A crucible of molten KOH stands loose in a furnace liner and is lifted out cold for cleaning. Design its rim. Datum: crucible axis and the top edge of its wall; 0° points to the operator's left, 90° to the operator.
- Crucible wall: nickel, 200 mm outside, 196.2 mm inside
- Liner wall: 216 mm outside, ending 1.1 mm below the datum; drips must not enter the gap between the two walls
- Lifting: by two gloved fingers or hooks, front and rear; allow 59 N for crucible and charge
- A fixed key, 1.9 mm thick, stands at 70°, from 114.5 to 120 mm radius; it must keep the lifting points front and rear, and the crucible has 1 mm of play
- A 208 mm shutter over the rim, its underside 3.5 mm up at the lowest, opens 100° counter-clockwise from above, round a pivot 104 mm toward 0° and 115 mm toward 90°; its edge sweeps 259 mm from there
- Melt up to 700 °C
- Yearly need: 12

Everything the melt can wet is nickel, ordered as low-carbon 201 because ordinary 200 turns brittle when hot. One 1.9 mm blank, laser-cut and bent twice, gives both rim and handles.

The ring is 196.2 mm inside, flush with the wall's bore, and 236 mm outside, so it overhangs the liner by 10 mm.

Two ears 40 mm wide run out front and rear and bend up 45° at 135 mm radius. The rear bend's nearest corner is 264 mm from the shutter's pivot, outside the 259 mm sweep, and the shutter opens away from the front ear. Each ear has a 24 mm hole for a gloved finger, with 8 mm of metal at sides and tip. With 30 N at the hole's outer edge, the ear's root sees 30 × 43 / (40 × 1.9² / 6) = 54 MPa, below the roughly 80 MPa at which soft nickel yields.

A 12 mm notch in the rim takes the key with more than the 1 mm of play. A second one opposite lets the crucible go in either way round.

The model, in build123d:

```python
"""Crucible lip. Its underside lies on the wall's top edge, z = 0, and x points to the operator, the brief's 90°."""

import math
from build123d import *

SHEET = 1.9
UP = (0, 0, 1)
SIDES = (-1, 1)
LOW = (Align.CENTER, Align.CENTER, Align.MIN)
CRUCIBLE_D = 200
LIP_D, EAR_ANGLE = 236, 90  # the crucible's lip roofs the gap to the liner; its two ears lie front and rear
EAR_R, EAR_BEND, EAR_L, EAR_W, EAR_CORNER, EAR_HOLE = 135, 45, 42, 40, 16, 24  # bent up outside the shutter's sweep, each takes a gloved finger or a hook
KEY_ANGLE = 70
KEY_NOTCH_D = 12


def at(point, way=UP):
    """The place whose z axis points along way."""
    return Plane(origin=point, z_dir=way).location


def polar(r, angle, z=0, about=(0, 0)):
    return (about[0] + r * math.cos(math.radians(angle)), about[1] + r * math.sin(math.radians(angle)), z)


def boss(places, d, length, way=UP, mode=Mode.ADD):
    with Locations(*[at(p, way) for p in places]):
        Cylinder(d / 2, length, align=LOW, mode=mode)


def drill(places, d, depth, way=UP):
    boss(places, d, depth, way, Mode.SUBTRACT)


def folded(line, t, plane):
    """The section of a bent sheet whose middle runs through the corners of line."""
    points = [Vector(p) for p in line]
    normals = [Vector(UP).cross(b - a).normalized() for a, b in zip(points, points[1:])]
    mitres = [normals[0], *((m + n) / (1 + m.dot(n)) for m, n in zip(normals, normals[1:])), normals[-1]]
    faces = {side: [p + m * (side * t / 2) for p, m in zip(points, mitres)] for side in SIDES}
    with BuildSketch(plane) as section:
        Polygon(*faces[-1], *faces[1][::-1], align=None)
        for k in range(1, len(points) - 1):
            for side in SIDES:
                inside = side * normals[k - 1].cross(normals[k]).Z > 0
                fillet(section.vertices().sort_by_distance(faces[side][k])[0], t if inside else 2 * t)
    return section.sketch


O = [(0, 0, 0)]

t = SHEET
ear = [(EAR_R, t / 2), polar(EAR_L, EAR_BEND, about=(EAR_R, t / 2))[:2]]
with BuildPart() as p:
    extrude(folded([*((-x, z) for x, z in ear[::-1]), *ear], t, Plane.XZ), amount=EAR_W / 2, both=True)
    fillet(p.edges().filter_by(GeomType.LINE).group_by(SortBy.LENGTH)[0], EAR_CORNER)
    boss(O, LIP_D, t)
    drill(O, CRUCIBLE_D - 2 * t, t)
    drill([polar(s * LIP_D / 2, KEY_ANGLE - EAR_ANGLE) for s in SIDES], KEY_NOTCH_D, t)
    with Locations(*[Rot(0, 0, a) * Pos(EAR_R, 0, t / 2) * Rot(0, -EAR_BEND, 0) * Pos(EAR_L - EAR_W / 2, 0) for a in (0, 180)]):
        Hole(EAR_HOLE / 2, t)

result = p.part
```
